A greased toy gearbox needs a part that turns on a fixed 2 mm pin and links two gears of module 0.5 on an axis 11.4 mm away: an 18-tooth driver between heights 1.9 and 5.5 mm, with a reduction of 1.56, and a 36-tooth output gear with a profile shift of −0.2 between 5.7 and 7.7 mm, with a reduction of 3.6. On the pin it has the room from 2.3 to 8.1 mm; a motor pinion passes below, up to height 3.05 mm and from 4.9 mm outward, and two posts of 2.25 mm radius stand 10.3 mm from the pin. The stalled drive puts up to 21.5 mN m through it, and 50,000 a year are wanted.

This piece carries the highest tooth load on a ten-tooth pinion in the train, so the small gear comes first. Ten teeth give 36/3.6, and a shift of 0.2 thickens their roots. Stalled, they see 21.5 mN m / 2.5 mm = 8.6 N over the 2 mm face of their mate. With a form factor of 0.25 that is 8.6/(2 × 0.5 × 0.25) = 34 MPa, which acetal takes.

The 28-tooth wheel sits between 3.7 and 5.3 mm. There it clears the motor pinion by 0.65 mm, stays under the output gear, and meshes over its full width. Its tip radius of 7.45 mm passes the posts by 0.6 mm.

A 4.8 mm hub carries it down to 2.4 mm, inside the motor pinion's reach, and the top ends at 7.9 mm, so the piece floats a little in its room.

The bore is 2.2 mm. Both gears and the hub are injection moulded as one, with the gate in a 0.6 mm well so that its stub stays off the running face.

CAD program (FreeCAD, mm):

```python
"""Cluster gear."""

import math

import FreeCAD as App
import Part
from FreeCAD import Vector

RIB_DRAFT = 0.6
MODULE, BACKLASH, ADDENDUM, DEDENDUM, PRESSURE_ANGLE = 0.5, 0.1, 0.9, 1.25, 20  # gearing
SMALL = 10
CLUSTER_LARGE = 28
SHIFT = 0.2  # on the pinions of ten teeth, and off their wheels
PIN_D = 2
SLEEVE_D = 5.6
RUN_PLAY = 0.2
CLUSTER_LEVELS = 2.4, 3.7, 5.3, 7.9
WELL_W, WELL_DEPTH, WELL_RAMP = 1.2, 0.6, 30  # a gate on a thrust face lies in a well


def sin(degrees):
    return math.sin(math.radians(degrees))


def cos(degrees):
    return math.cos(math.radians(degrees))


def onward(point, angle, ahead):
    return point + Vector(ahead * cos(angle), ahead * sin(angle), 0)


def lean(height, angle=RIB_DRAFT):
    return abs(height) * math.tan(math.radians(angle))


def bore(low, high, diameter, lead=0.15):
    """A bore with a lead-in at both ends."""
    r = diameter / 2
    points = [(0, low), (r + lead, low), (r, low + lead), (r, high - lead), (r + lead, high), (0, high), (0, low)]
    profile = Part.Face(Part.makePolygon([Vector(x, 0, z) for x, z in points]))
    return profile.revolve(Vector(0, 0, 0), Vector(0, 0, 1), 360)


def half_tooth(teeth, radius, shift, module=MODULE):
    """Half the angle that an involute tooth takes at a radius."""
    involute = lambda a: math.tan(a) - a
    pressure = math.radians(PRESSURE_ANGLE)
    base = module * teeth / 2 * math.cos(pressure)
    thick = module * (math.pi / 2 + 2 * shift * math.tan(pressure)) - BACKLASH / 2
    return math.degrees(thick / (module * teeth) + involute(pressure) - involute(math.acos(min(base / radius, 1))))


def gear_outline(teeth, shift=0, phase=0, module=MODULE):
    """An involute gear with a tooth on +x, or a gap for a phase of 0.5."""
    pitch = module * teeth / 2
    root, tip = pitch - (DEDENDUM - shift) * module, pitch + (ADDENDUM + shift) * module
    foot = max(root, pitch * cos(PRESSURE_ANGLE))
    half = 0.55 * foot + 0.45 * tip
    edges = []
    for k in range(teeth):
        middle = (k + phase) * 360 / teeth
        flank = lambda r, side, at=middle: onward(Vector(0, 0, 0), at + side * half_tooth(teeth, r, shift, module), r)
        if foot > root:
            edges.append(Part.LineSegment(flank(root, -1), flank(foot, -1)).toShape())
        edges.append(Part.Arc(flank(foot, -1), flank(half, -1), flank(tip, -1)).toShape())
        edges.append(Part.LineSegment(flank(tip, -1), flank(tip, 1)).toShape())
        edges.append(Part.Arc(flank(tip, 1), flank(half, 1), flank(foot, 1)).toShape())
        if foot > root:
            edges.append(Part.LineSegment(flank(foot, 1), flank(root, 1)).toShape())
        edges.append(Part.LineSegment(flank(root, 1), flank(root, -1, middle + 360 / teeth)).toShape())
    return Part.Face(Part.Wire(edges))


def teeth_between(low, high, teeth, shift=0, phase=0):
    outline = gear_outline(teeth, shift, phase)
    return outline.translated(Vector(0, 0, low)).extrude(Vector(0, 0, high - low))


def post(diameter, root, tip):
    """A drafted round post from height root to height tip, where it has the diameter."""
    r = diameter / 2
    return Part.makeCone(r, r + lean(root - tip), root - tip, Vector(0, 0, tip))


def gate_well(foot):
    """A notch with ramped sides across a hub's thrust face, toward +x, in which the gate's vestige stands clear."""
    floor, mouth = WELL_W / 2, WELL_W / 2 + lean(WELL_DEPTH, WELL_RAMP)
    points = [(-mouth, foot), (mouth, foot), (floor, foot + WELL_DEPTH), (-floor, foot + WELL_DEPTH), (-mouth, foot)]
    profile = Part.Face(Part.makePolygon([Vector(0, y, z) for y, z in points]))
    return profile.extrude(Vector(SLEEVE_D, 0, 0))


foot, low, middle, top = CLUSTER_LEVELS
part = post(PIN_D + 2.8, low, foot)
part = part.fuse(teeth_between(low, middle, CLUSTER_LARGE))
part = part.fuse(teeth_between(middle, top, SMALL, SHIFT)).removeSplitter()
part = part.cut(bore(foot, top, PIN_D + RUN_PLAY))
part = part.cut(gate_well(foot))

result = part.removeSplitter()
Part.show(result)
```
